This is the outer wall of a tracked mower's right track frame. It holds the outer ends of the roller axles.

Side view in mm, x to the rear from the idler's axis, z from the floor:
- M12 axle bolts with 24 mm washers: five at z = 88, from x = 297 every 114; one at (729, 317)
- A drive wheel of 128 mm radius turns at (951, 162), just inside the plate. It must stay uncovered, so that mud falls out.
- A sloping roof is welded on, rising 14° from (194, 192) to x = 635.
- Lashing eyes on M12 bolts: (338, 146), (366, 146), (761, 213), (789, 213)
- A side cover on M8 bolts: (507, 179), (612, 158), (705, 221). Behind it, a spanner must reach a 24 mm nut at x = 671 to 686, z = 160.
- Welded to the inner face, from z = 162 to 206: two yokes at x = 264 to 274 and 310 to 320, and a bulkhead at x = 656 to 668, which the track's recoil springs push to the rear
- Worst loads: the machine on two rollers, 1.5 kN on one bolt here; the springs at full recoil, 16.7 kN on the bulkhead, half of it here
- Mud and stones; 150 a year

One bolt's 1.5 kN presses on 6 mm plate with 1,500 / (12 x 6) = 21 MPa. The bulkhead's 8.4 kN pulls on the plate along its 44 mm seam with 8,400 / (44 x 6) = 32 MPa. So plain S235 is enough. The plate has to be stiff more than strong. It is laser-cut, bent once, welded into the track frame and then powder-coated.

The lower edge runs at z = 71, under the rollers' bolts. There a lip turns 22 mm outward and 12 mm down, and stiffens the long edge against stones. With an 8 mm inside radius the bend begins at z = 75.8. The washers reach down to 76.0, so they still lie flat. The rollers' holes end only 5.5 mm above the bend, which would pull them out of round. So these five are laser-cut at 8 mm, and drilled to size after bending.

The upper edge follows the roof's 14° slope, then rises round the top roller's bolt. At the rear the plate is cut to a radius of 132 mm about the drive wheel's axis. Seen from the side it ends 4 mm short of the wheel's rim and leaves the wheel open.

Axle and eye bolts get 13.5 mm holes, the cover's bolts 9 mm. The hand hole spans x = 670 to 710 and z = 140 to 234. It is widest at half its height. The nut turns about an axis along x, so the spanner swings up and down, and the hole's height of 94 mm gives it 45°.

The model, in FreeCAD:

```python
"""Right outer plate."""

import math
import FreeCAD as App
import Part
from FreeCAD import Vector

Y = Vector(0, 1, 0)
CLEAR = {5: 5.5, 6: 6.6, 8: 9, 10: 11, 12: 13.5, 16: 17.5}  # clearance holes
BEND_R = {1.5: 2, 2: 2.5, 3: 4, 4: 5, 5: 6, 6: 8}  # inside radius by thickness
TRACK_T = 34
ROLLER_D = 108
RING_D = 256
TOP = (729, 317)
DRIVE = (951, TRACK_T + RING_D / 2)
ROLLERS = [(297 + 114 * k, TRACK_T + ROLLER_D / 2) for k in range(5)]
FRAME_IN, FRAME_T = 66, 6  # inner faces and thickness of the side plates
ROOF_FOOT = (194, 192)
ROOF_SLOPE = 14
FRAME_FOOT, FRAME_LIP, FRAME_ARC = 71, (22, 12), 132
FRAME_OUTLINE = [(251, FRAME_FOOT), (838, FRAME_FOOT), (863, 281), (768, 317), (752, 354, 8), (709, 354, 8),
                 (679, ROOF_FOOT[1] + (679 - ROOF_FOOT[0]) * math.tan(math.radians(ROOF_SLOPE))), ROOF_FOOT]
EYES = [(352, 146), (775, 213)]
EYE_PITCH = 28
COVER_BOLTS = [(507, 179), (612, 158), (705, 221)]
HAND_HOLE = [(670, 140, 6), (690, 140, 6), (712, 186, 10), (691, 206, 10), (691, 234, 6), (670, 234, 6)]  # a spanner swings 45 degrees in it


def side_view(spots, y):
    """Points of the side view, at y."""
    return [Vector(p[0], y, p[1]) for p in spots]


def radii_of(corners):
    return [c[2] if len(c) > 2 else 0 for c in corners]


def face_through(points, radii):
    ends = []
    for k, (p, r) in enumerate(zip(points, radii)):
        if not r:
            ends.append((p,))
            continue
        a = (points[k - 1] - p).normalize()
        b = (points[(k + 1) % len(points)] - p).normalize()
        half = a.getAngle(b) / 2
        middle = (a + b).normalize()
        ends.append((p + a * (r / math.tan(half)), p + middle * (r / math.sin(half) - r), p + b * (r / math.tan(half))))
    edges = []
    for e, f in zip(ends, ends[1:] + ends[:1]):
        if len(e) == 3:
            edges.append(Part.Arc(*e).toShape())
        edges.append(Part.LineSegment(e[-1], f[0]).toShape())
    return Part.Face(Part.Wire(edges))


def pierce(shape, diameter, points, way, depth=24):
    """Cuts holes along way, half of depth to each side of the points."""
    return shape.cut([Part.makeCylinder(diameter / 2, depth, p - way * (depth / 2), way) for p in points])


def folded_plate(y):
    """The side plate with its foot lip, bent outward from the outer face at y."""
    radius = BEND_R[FRAME_T]
    lip_length = math.hypot(*FRAME_LIP)
    angle = math.atan2(*FRAME_LIP)
    setback = radius * math.tan(angle / 2)

    # flat side, from the bend line up
    face = side_view(FRAME_OUTLINE, y)
    left, right = face[0], face[1]
    face[0] = left + (face[-1] - left) * (setback / (face[-1].z - left.z))
    face[1] = right + (face[2] - right) * (setback / (face[2].z - right.z))
    plate = face_through(face, radii_of(FRAME_OUTLINE)).extrude(Y * FRAME_T)

    # flat lip, from the bend line out
    tip_right, tip_left = [Vector(x, y - FRAME_LIP[0], FRAME_FOOT - FRAME_LIP[1]) for x in (830, 256)]
    a = left + (tip_left - left) * (setback / lip_length)
    b = right + (tip_right - right) * (setback / lip_length)
    normal = Vector(0, FRAME_LIP[1], -FRAME_LIP[0]).normalize()
    lip = face_through([a, b, tip_right, tip_left], [0, 0, 3, 3]).extrude(normal * FRAME_T)

    # bend between them, as long as the lip's root
    z = FRAME_FOOT + setback
    section = Part.Face(Part.makePolygon([
        Vector(a.x, y, z), Vector(b.x, y, z), Vector(b.x, y + FRAME_T, z), Vector(a.x, y + FRAME_T, z), Vector(a.x, y, z)]))
    bend = section.revolve(Vector(a.x, y - radius, z), Vector(-1, 0, 0), math.degrees(angle))
    return plate.fuse([bend, lip]).removeSplitter()


def eye_bolts(y):
    return side_view([(x + k * EYE_PITCH / 2, z) for x, z in EYES for k in (-1, 1)], y)


def make_left_outer_plate():
    y = -FRAME_IN - FRAME_T
    part = folded_plate(y)
    part = pierce(part, 2 * FRAME_ARC, side_view([DRIVE], y), Y)
    part = pierce(part, CLEAR[12], side_view([*ROLLERS, TOP], y) + eye_bolts(y), Y, 14)
    part = pierce(part, CLEAR[8], side_view(COVER_BOLTS, y), Y)
    # to the tension rod's end nut, behind the side cover
    hand_hole = face_through(side_view(HAND_HOLE, y), radii_of(HAND_HOLE)).extrude(Y * FRAME_T)
    return part.cut(hand_hole).removeSplitter()


piece = make_left_outer_plate()

result = piece.mirror(Vector(0, 0, 0), Y)
Part.show(result)
```
